Behind a bench instrument, a floor and socket wall carry the mains and air connections. This part covers the sides and top of that bay.

Datum: x = 0 on the centreline, y = 0 at the frame's rear face (rearward positive), z = 0 at its underside.

- Frame sides: x = ±126, each with M3 threads at y = -7, z = 7 and 69.
- Socket wall: outer face at y = 111, which this part must not pass. Its top lip lies at z = 86.5, with M4 nuts beneath at x = ±90, y = 100.
- An upper cover, 255 mm wide, comes down to z = 84 and fills y = -15 to 65. It needs a small gap all round.
- The part must come off for service without disturbing the sockets.
- It must be earthed through its screws.
- Loads: handling only. Splashes of water and ethanol.
- 40 a year.

An upside-down U covers both sides and the top in one piece, and slides off to the rear while the sockets stay on their wall. I fold it from 1.5 mm 5052, which bends well to the 3 mm outside radius. The inside is 252 mm wide, so the sides lie flat on the frame, and the top rests on the lip at 86.5 mm.

It runs from y = -15, level with the upper cover's front edge, to the socket wall's outer face at 111. Where the upper cover comes down, I cut away the top and the upper 4.5 mm of both sides, with a 0.5 mm gap. A strip 45.5 mm deep remains across the back and ties the sides together.

Four 3.4 mm holes in the sides and two of 4.5 mm in the top match the threads. The blank is laser-cut with all its holes, bent twice and powder-coated white. Toothed washers under the side screws cut through the coat to earth it.

CAD program (OpenSCAD, mm):

```openscad
// Rear case. Here y = 0 is its front edge, 15 mm in front of the frame's rear face.

$fn = 96;

BOTH = [1, -1];
CLEAR_3 = 3.4;
CLEAR_4 = 4.5;
SHEET = 1.5;
BEND = 3;
HALF = 126;
FOOT_H = 16;
HOOD_BACK = 366;
COVER_FOOT = 100;
COVER_BACK = 446;
COVER_SCREW_Y = 374;
CASE_TOP = 104;
CASE_BACK = 492;
CASE_SCREWS = [23, 85];
LIP_POINTS = [for (s = BOTH) [s * 90, CASE_BACK - 11]];

side = HALF + SHEET;
top = CASE_TOP - FOOT_H;
length = CASE_BACK - HOOD_BACK;
eps = 0.01;

// A hole down from the origin, through a face at z = 0.
module drill(d, depth) {
    translate([0, 0, -depth - eps])
        cylinder(d = d, h = depth + 2 * eps);
}

// An upright outline with its two top corners rounded.
module arch(half, height, radius, foot = 0) {
    hull() {
        translate([-half, foot])
            square([2 * half, 1]);
        for (s = BOTH)
            translate([s * (half - radius), height - radius])
                circle(r = radius);
    }
}

// The section of the bent sheet, open at the bottom.
module folded() {
    difference() {
        arch(side, top, BEND);
        arch(side - SHEET, top - SHEET, BEND - SHEET, foot = -eps);
    }
}

difference() {
    translate([0, length, 0])
        rotate([90, 0, 0])
            linear_extrude(height = length)
                folded();

    // Room for the cover
    translate([-side - eps, -eps, COVER_FOOT - FOOT_H - 0.5])
        cube([2 * (side + eps),
              COVER_BACK - HOOD_BACK + 0.5 + eps,
              CASE_TOP - COVER_FOOT + 0.5 + eps]);

    // Side screws
    for (s = BOTH, z = CASE_SCREWS)
        translate([s * side, COVER_SCREW_Y - HOOD_BACK, z - FOOT_H])
            rotate([0, s * 90, 0])
                drill(CLEAR_3, SHEET);

    // Lip screws
    for (p = LIP_POINTS)
        translate([p[0], p[1] - HOOD_BACK, top])
            drill(CLEAR_4, SHEET);
}
```
